Two battery sockets and two battery latches need a common seat on top of a drone's middle cross beam, which is 24 mm wide and has M6 threads at x = ±85 and ±115 on its centreline (x across the craft, y along it, from the beam's middle). The sockets are 84 × 42, with ears 16 wide that reach x = ±59, and are centred at y = ±24, with M4 screws at x = ±51, 18 mm collars that pass downward at x = ±21 and a 3.5 mm data lead at x = 0; the latches' M4 screws are at (77, 44.5), (103, 44.5), (-77, -44.5) and (-103, -44.5). The batteries' faces stand at y = ±60.5, each 13.7 kg battery can pull its latch up with 134 N in a gust, and 120 are needed a year for outdoor use.

Everything sits at one level, so this is a flat plate of 4 mm 6061-T6, laser-cut and then tapped in a jig.

A spine 250 × 28 lies on the beam and takes its four screws. The 122 × 92 middle reaches just past both sockets and their ears. Each latch needs support on one side only, so there are two wings, diagonally opposite, that reach y = 56 and stop 4.5 mm short of the battery.

A wing is a cantilever from the line of the beam's screws, since the latch pulls it up, off the beam's edge. The pull is about 64 mm out from that line: 134 N × 64 mm on a section 50 × 4, less a 6.6 mm screw hole, gives 74 MPa, well under yield. The thickness also gives the M4 screws a full diameter of thread, so no nuts are needed underneath, where the leads run.

Holes of 19 mm leave 0.5 mm round each collar, and two 7 mm holes pass the data leads.

CAD program (CadQuery, mm):

```python
"""Socket deck."""

import cadquery as cq

SIGNS = ((1, 1), (-1, 1), (-1, -1), (1, -1))
CLEAR = {3: 3.4, 4: 4.5, 5: 5.5, 6: 6.6, 8: 8.5}
CROSS_L = 250
CROSS_SCREWS = (85, 115)
GUSSET_T = 4
DECK_W, DECK_MIDDLE, DECK_SPINE, DECK_WING = 112, (122, 92), 28, 111  # it carries the sockets in its middle, and a latch on each wing
PACK_W = 123
PACK_PITCH = 244
SOCKET_Y = 24
SOCKET_SCREW_X = 51
CONTACT_X = 21
COLLAR_D = 18
LATCH_X = 90
LATCH_SCREW_AT = (-16, 13)
SIGNAL_D = 3.5
PACK_FACE = (PACK_PITCH - PACK_W) / 2


def four(x, y):
    return [(sx * x, sy * y) for sx, sy in SIGNS]


CENTRE_SCREWS = [(s * x, 0) for x in CROSS_SCREWS for s in (1, -1)]
SOCKET_DECK_TAPPED = [
    *four(SOCKET_SCREW_X, SOCKET_Y),
    *((s * LATCH_X + t * LATCH_SCREW_AT[1], s * (PACK_FACE + LATCH_SCREW_AT[0])) for s, t in SIGNS)]


def socket_deck_blank():
    wing = (
        cq.Workplane("XY", origin=(DECK_MIDDLE[0] / 2, 0, 0))
        .rect(DECK_WING - DECK_MIDDLE[0] / 2, DECK_W / 2, centered=False)
        .extrude(GUSSET_T)
    )
    return (
        cq.Workplane("XY")
        .rect(CROSS_L, DECK_SPINE)
        .extrude(GUSSET_T)
        .union(cq.Workplane("XY").rect(*DECK_MIDDLE).extrude(GUSSET_T))
        .union(wing)
        .union(wing.rotate((0, 0, 0), (0, 0, 1), 180))
        .edges("|Z")
        .fillet(4)
        .faces(">Z")
        .workplane(origin=(0, 0, 0))
        .pushPoints(CENTRE_SCREWS)
        .hole(CLEAR[6])
        .pushPoints(four(CONTACT_X, SOCKET_Y))
        .hole(COLLAR_D + 1)
        .pushPoints([(0, SOCKET_Y), (0, -SOCKET_Y)])
        .hole(2 * SIGNAL_D)  # the packs' data leads
    )


result = (
    socket_deck_blank()
    .faces(">Z")
    .workplane(origin=(0, 0, 0))
    .pushPoints(SOCKET_DECK_TAPPED)
    .hole(4)
)
```
